Two of these carry the long edges of a shoe bench's 25 mm seat board, so 10,000 are needed a year. Each fits between two legs whose edges are 1,119 mm apart, flush with their outer faces and tops; from its middle, its outer face and its top, an M6 bolt enters the outer face at 537 mm to each side and 17.5 mm down, into a 19 mm wide, 3 mm thick threaded plate welded inside, while 3.9 mm board screws with 7.4 mm heads come up from below at 170 and 510 mm to each side, 24 mm in. The seat's strength test can put 975 N on any point along it, the ends count as pinned, and the corner plates that cover its ends are 37 mm high.

The load at midspan gives 975 x 1,118/4 = 272,000 N mm. A plain 35 x 35 x 2 mm angle, with a section modulus near 640 mm³, would see 426 MPa, far above the 235 MPa yield of S235. The rail can't grow much deeper behind 37 mm corner plates, so I add metal at the bottom edge, where the tension is: a lip turned in to 18 mm. The modulus becomes about 1,450 mm³ and the stress 188 MPa.

The lip ends 2.3 mm short of the screw heads, which leaves the driver a straight way up. The top flange is the board's seat. Its 8 x 4.5 mm slots run across the rail, so the rail can follow the frame's width before the screws are tightened.

Punching the coil flat and roll forming it gives one section throughout. A length of 1,118 mm leaves 0.5 mm at each leg.

The model, in CadQuery:

```python
"""Seat rail, drawn upside down: its top is at z = 0 and its lip at z = 35. Its middle is at x = 0, its outer face at y = 0."""

import cadquery as cq

LENGTH = 1202
ANGLE, ANGLE_T = 35, 2           # section of legs and rails
BEND_R = 2                       # inside the square bends; it rounds the corners a little more
LIP = 18                         # turned in along a seat rail's lower edge, which carries the tension
RAIL_GAP = 0.5                   # between a long rail's end and the leg
GUSSET_T = 2.5
BOLT_HEAD = 4
BOLT_HOLE = 7                    # in legs and rails
BOLT_EDGE = ANGLE / 2            # corner bolt, from the leg's corner and from the rail's top
BOLT_PITCH = 40                  # from the corner bolt on to the rail bolt
SLOT_L, SLOT_W = 8, 4.5          # screw slots let the rails follow the frame's size
SCREW_INSET = 24                 # from a rail's outer face
SCREW_PITCH, SCREW_COUNT = 340, 4   # along a long rail
HALF_X = LENGTH / 2 - BOLT_HEAD - GUSSET_T   # outer faces of legs and rails
LONG_RAIL_L = 2 * (HALF_X - ANGLE - RAIL_GAP)
BOLT_FAR = BOLT_EDGE + BOLT_PITCH
SCREWS_X = [(i - (SCREW_COUNT - 1) / 2) * SCREW_PITCH for i in range(SCREW_COUNT)]


def lipped_section():
    """The angle, with the free edge of its flange along +z turned in."""
    t, inner = ANGLE_T, ANGLE - ANGLE_T
    bend = BEND_R + t
    return (
        cq.Workplane("YZ")
        .moveTo(bend, 0)
        .lineTo(ANGLE, 0)
        .lineTo(ANGLE, t)
        .lineTo(bend, t)
        .tangentArcPoint((t, bend), relative=False)
        .lineTo(t, inner - BEND_R)
        .tangentArcPoint((bend, inner), relative=False)
        .lineTo(LIP, inner)
        .lineTo(LIP, ANGLE)
        .lineTo(bend, ANGLE)
        .tangentArcPoint((0, ANGLE - bend), relative=False)
        .lineTo(0, bend)
        .tangentArcPoint((bend, 0), relative=False)
        .close()
    )


section = lipped_section()
length = LONG_RAIL_L
half = HALF_X
screws = SCREWS_X

bar = section.extrude(length).translate((-length / 2, 0, 0))

bolt_holes = (
    cq.Workplane("XZ")
    .pushPoints([(s * (half - BOLT_FAR), BOLT_EDGE) for s in (-1, 1)])
    .circle(BOLT_HOLE / 2)
    .extrude(-ANGLE_T)
)
screw_slots = (
    cq.Workplane("XY")
    .pushPoints([(x, SCREW_INSET) for x in screws])
    .slot2D(SLOT_L, SLOT_W, 90)
    .extrude(ANGLE_T)
)

result = bar.cut(bolt_holes).cut(screw_slots)
```
